- Closes a patrol robot's tail and holds its controls and charging contacts.
- Datum: a point on the centre line of the outer face; u to the right, v up the face, which leans out 11° at the top.
- A tapped steel plate lies behind. Bumper feet are screwed through to it with M6 at u = ±76 and ±112, v = 0.
- Four 22 mm panel fittings: u = ±95 and ±150, v = 65.
- Charging block: M5 at u = ±60, v = -137, its lead between them.
- Two floor sensors on 30 mm tubes, mitred at 34°, leaning outward and 33° below level: u = ±106, v = -134.
- Bumper lead: 12 mm grommet, u = 145, v = -43.
- Side skirts end at u = ±247 (v = 95), ±250 (v = -56) and ±135 (v = -174). Each brings M5 screws at v = 63 and -33, about 22 mm behind the face.
- The hood's lower edge runs above, at v = 104, with a 9 mm gap under it.
- Bumper knocks of 2000 N pass through to the plate.
- Rain and spray; 200 a year.

The bumper feet press this panel against a steel plate, so the knock goes straight through it. It needs to be stiff enough for buttons and a charging block, and 1.9 mm 5052-H32 is. The sheet is laser cut, which makes its many openings cheap, and has two bends.

The bends make an ear at each side that lies behind the skirt and takes pressed-in M5 nuts. The ears stop where the skirts turn inward. Below that the face narrows with the skirts' edge and stays 0.6 mm clear behind the sheet.

The fittings' holes are 22.3 mm, the standard size. The bumper's holes are 6.6 mm for M6. Each floor sensor gets a slot of 29 × 23 mm, since its body passes the sheet at a slant. The 30 mm tubes are welded over the slots before coating; 5052 welds well.

The model, in build123d:

```python
"""Rear panel, placed as on the robot: the origin is on the floor under its middle, x to its left, y to the rear, z up.

The brief's datum is REAR_AT, at (0, 444.8, 426); u runs along -x, and v up the face."""

from collections import defaultdict
from functools import cache
from math import atan2, cos, degrees, radians, sin, tan
from build123d import *

SKIN = 1.9
SEAM = 0.1  # each edge stands back this far from a welded seam
CLEAR = {3: 3.4, 4: 4.5, 5: 5.5, 6: 6.6, 8: 9}  # clearance holes
CLINCH = {3: (4.2, 6.3, 1.5), 4: (5.4, 7.9, 2), 5: (6.4, 8.7, 2), 6: (8.7, 11, 4)}  # self-clinching nuts: hole, body, height
SIDES = (1, -1)
BELOW = (Align.CENTER, Align.CENTER, Align.MAX)


def at_x(x):
    return Plane.YZ.offset(x)


def at_y(y):
    return Plane.ZX.offset(y)


def at_z(z):
    return Plane.XY.offset(z)


def through(a, b, c, inside=(0, 0, 500)):
    """The plane of three points, facing away from inside."""
    a, b, c = Vector(a), Vector(b), Vector(c)
    normal = (b - a).cross(c - a).normalized()
    return Plane(a, x_dir=(b - a).normalized(), z_dir=normal if normal.dot(a - Vector(inside)) > 0 else -normal)


def across(a, b, inside=(0, 0, 500)):
    """The plane of two points that runs along x."""
    return through(Vector(0, a[-2], a[-1]), Vector(1, a[-2], a[-1]), Vector(0, b[-2], b[-1]), inside)


def meet(*planes):
    """The point that three planes share."""
    (a, p), (b, q), (c, r) = [(plane.z_dir, plane.z_dir.dot(plane.origin)) for plane in planes]
    return (b.cross(c) * p + c.cross(a) * q + a.cross(b) * r) / a.dot(b.cross(c))


def other(point):
    """The same point on the robot's other side."""
    x, y, z = point
    return Vector(-x, y, z)


def spot(point, way, x_dir=None):
    """A place for a hole or a fastener: z points out of the work."""
    return Plane(Vector(point), x_dir=x_dir, z_dir=Vector(way)).location


def on(plane, second, third):
    return spot(meet(plane, second, third), plane.z_dir)


def opposite(place):
    return spot(other(place.position), other(place.z_axis.direction))


def both(*places):
    return [*places, *map(opposite, places)]


def sunk(places, depth):
    return [place * Pos(0, 0, -depth) for place in places]


def drill(places, d, depth, point=False):
    """Holes from each place into the work; a blind one ends in the drill's point."""
    with Locations(*places):
        Cylinder(d / 2, depth, align=BELOW, mode=Mode.SUBTRACT)
    if point:
        with Locations(*sunk(places, depth)):
            Cone(0, d / 2, 0.3 * d, align=BELOW, mode=Mode.SUBTRACT)


def outline(points, plane=Plane.XY, radius=0):
    with BuildSketch(plane) as sketch:
        with BuildLine():
            Polyline(*points, close=True)
        make_face()
        if radius:
            fillet(sketch.vertices(), radius)
    return sketch.sketch


def folded(facets, t, inside, radius=None, beside=()):
    """Sheet metal whose outer faces are the facets, given by their corners.

    An edge that two facets share is a bend, unless both are already tied in by earlier bends: then it is a seam.
    An edge shared with one of the facets beside is a welded seam too."""
    radius = radius or t
    every = [[Vector(p) for p in facet] for facet in (*facets, *beside)]
    planes, edges = [], defaultdict(list)
    for k, facet in enumerate(every):
        normal = sum((a.cross(b) for a, b in zip(facet, facet[1:] + facet[:1])), Vector()).normalized()
        if normal.dot(facet[0] - Vector(inside)) < 0:
            facet.reverse()
            normal = -normal
        planes.append(Plane(facet[0], x_dir=(facet[1] - facet[0]).normalized(), z_dir=normal))
        for i, (a, b) in enumerate(zip(facet, facet[1:] + facet[:1])):
            edges[frozenset(tuple(round(v, 2) + 0 for v in p) for p in (a, b))].append((k, i))

    back, bends, tied = defaultdict(float), [], {0}
    for (k, i), (m, j) in sorted(pair for pair in edges.values() if len(pair) == 2 and pair[0][0] < len(facets)):
        way = (every[k][(i + 1) % len(every[k])] - every[k][i]).normalized()
        angle = atan2(planes[k].z_dir.cross(planes[m].z_dir).dot(way), planes[k].z_dir.dot(planes[m].z_dir))  # convex is positive
        if m < len(facets) and m not in tied:
            tied.add(m)
            bends.append((k, i, m, j, way, angle))
            back[k, i] = back[m, j] = (radius + t * (angle > 0)) * tan(abs(angle) / 2)
        else:
            back[k, i] = back[m, j] = t * (angle > 0) * tan(angle / 2) + SEAM

    bent, ends, plates = {e for k, i, m, j, *_ in bends for e in ((k, i), (m, j))}, {}, []
    for k, facet in enumerate(every[:len(facets)]):
        corners, count, normal = [], len(facet), planes[k].z_dir
        for i, p in enumerate(facet):
            before = (i - 1) % count
            u, v = (p - facet[before]).normalized(), (facet[(i + 1) % count] - p).normalized()
            sides = [Plane(p + normal.cross(w) * back[k, e], z_dir=normal.cross(w)) for w, e in ((u, before), (v, i))]
            if u.cross(v).length < 0.05:  # a nearly straight corner steps from one edge to the next
                pair = [side.origin for side in sides]
            else:
                corner = meet(planes[k], *sides)
                relief = 1.2 * t / (u + v).length if {(k, before), (k, i)} <= bent else 0  # keeps two bends a thickness apart
                pair = [corner - u * relief, corner + v * relief]
            ends[k, before, 1], ends[k, i, 0] = pair
            corners += pair if (pair[0] - pair[1]).length > 1e-4 else pair[:1]
        plates.append(outline([tuple(planes[k].to_local_coords(p))[:2] for p in corners], planes[k]))

    with BuildPart() as sheet:
        for plate, plane in zip(plates, planes):
            extrude(plate, t, dir=-plane.z_dir)
        for k, i, m, j, way, angle in bends:
            start, normal = ends[k, i, 0], planes[k].z_dir
            low, high = max(0, (ends[m, j, 1] - start).dot(way)), min((ends[k, i, 1] - start).dot(way), (ends[m, j, 0] - start).dot(way))
            edge = Plane(start, x_dir=way, z_dir=way.cross(normal))
            axis = Axis(start - normal * (radius + t), way) if angle > 0 else Axis(start + normal * radius, -way)
            revolve(outline([(low, 0), (high, 0), (high, -t), (low, -t)], edge), axis, degrees(abs(angle)))
    return sheet.part


BODY = (0, 0, 500)  # a point inside the body
BELT = across((-469, 391), (463, 528), (0, 0, 0))  # the hood's lower edge lies in this plane
GROMMET_D = 12
STOP_HOLE = 22.3  # IEC 60947-5-1 push button
SILL = BELT.offset(-9)  # a shadow gap under the hood
ARCH_Z = 371
VALANCE_Z = 255
FRONT_Y = -484
SILL_NOSE = meet(SILL, at_y(FRONT_Y), at_x(169))
SILL_FRONT = meet(SILL, at_y(-343), at_x(259))
SILL_WIDE = meet(SILL, at_y(-73), at_x(297))
SILL_REAR = meet(SILL, at_y(463), at_x(247))
ARCH_FRONT, ARCH_REAR = Vector(285, -173, ARCH_Z), Vector(271, 208, ARCH_Z)
CORNER = through(SILL_NOSE, SILL_FRONT, SILL_NOSE - Vector(0, 0, 50))
REAR_STRIP = through(SILL_WIDE, SILL_REAR, ARCH_REAR)
SKIRT = through(ARCH_FRONT, ARCH_REAR, SILL_WIDE)
REAR_FACE = across(tuple(SILL_REAR), (434, ARCH_Z))
REAR_CORNER = meet(REAR_STRIP, REAR_FACE, at_z(ARCH_Z))
ARCH_END = meet(REAR_STRIP, at_y(389), at_z(ARCH_Z))
VALANCE_LOW = meet(REAR_FACE, at_x(135), at_z(VALANCE_Z))
VALANCE = through(ARCH_END, REAR_CORNER, VALANCE_LOW)
BAY_FRONT, BAY_REAR = -112, 92  # the battery bay's bulkheads
SKIRT_SCREWS = [on(SKIRT, at_y(BAY_FRONT + 17), at_z(335)), on(SKIRT, at_y(BAY_REAR - 17), at_z(335)), on(CORNER, at_y(-462), at_z(358)),
                on(REAR_STRIP, at_y(435), at_z(492)), on(REAR_STRIP, at_y(418), at_z(398))]
STAY_HOLES = (-18, 18)
SENSOR_SLOT = (29, 23)


def sensor_feet(panel, x, z, bearing):
    """Where the seats stand on a panel, left and right; each leans toward its x, which lies bearing degrees above the outward level."""
    level, at = Vector(1, 0, 0), meet(panel, at_x(x), at_z(z))
    uphill = panel.z_dir.cross(level) * (1 if panel.z_dir.Y < 0 else -1)
    lean = level * cos(radians(bearing)) + uphill * sin(radians(bearing))
    return [spot(at, panel.z_dir, lean), spot(other(at), panel.z_dir, other(lean))]


def sensor_slots(feet):
    for foot in feet:
        with BuildSketch(foot) as slot:
            SlotOverall(*SENSOR_SLOT)
        extrude(slot.sketch, -SKIN, mode=Mode.SUBTRACT)


REAR_STAY_X, DOCK_SCREW_X, DOCK_LEAD_D = 94, 60, 24
REAR_AT, DOCK_AT = (spot(meet(REAR_FACE, at_x(0), at_z(z)), REAR_FACE.z_dir, (-1, 0, 0)) for z in (426, 292))  # y is up the panel
REAR_HOLES = [Pos(side * REAR_STAY_X + dx, 0, 0) for side in SIDES for dx in STAY_HOLES]
DOCK_SCREWS = [Pos(side * DOCK_SCREW_X, 0, 0) for side in SIDES]
REAR_BAR_DROP, REAR_LEAD_X = 43, 145
REAR_LEAD = REAR_AT * Pos(REAR_LEAD_X, -REAR_BAR_DROP, 0)  # for the safety edge
MAIN_SWITCH, CHARGE_SOCKET = both(on(REAR_FACE, at_x(150), at_z(490)))
RESET_BUTTON, RELEASE_BUTTON = both(on(REAR_FACE, at_x(95), at_z(490)))
REAR_SENSOR_FEET = sensor_feet(REAR_FACE, 106, 294, -33)


@cache
def make_rear_panel():
    tab, edge = REAR_STRIP.offset(-SKIN), VALANCE.offset(-SKIN - 0.6)
    top, low = meet(tab, REAR_FACE, SILL), meet(tab, REAR_FACE, at_z(ARCH_Z + 7))
    face = [top, low, meet(edge, REAR_FACE, at_z(ARCH_Z - 3)), meet(edge, REAR_FACE, at_z(VALANCE_Z))]
    ear = [top, low, meet(tab, at_y(low.Y - 36), at_z(low.Z)), meet(tab, at_y(top.Y - 40), SILL)]
    with BuildPart() as panel:
        add(folded([face + [other(p) for p in face[::-1]], ear, [other(p) for p in ear]], SKIN, BODY))
        drill([REAR_AT * hole for hole in REAR_HOLES], CLEAR[6], SKIN)
        drill([DOCK_AT * screw for screw in DOCK_SCREWS], CLEAR[5], SKIN)
        drill([DOCK_AT], DOCK_LEAD_D, SKIN)
        drill([REAR_LEAD], GROMMET_D, SKIN)
        drill([MAIN_SWITCH, CHARGE_SOCKET, RESET_BUTTON, RELEASE_BUTTON], STOP_HOLE, SKIN)
        sensor_slots(REAR_SENSOR_FEET)
        drill(sunk(both(*SKIRT_SCREWS[3:]), SKIN), CLINCH[5][0], SKIN)
    return panel.part


result = make_rear_panel()
```
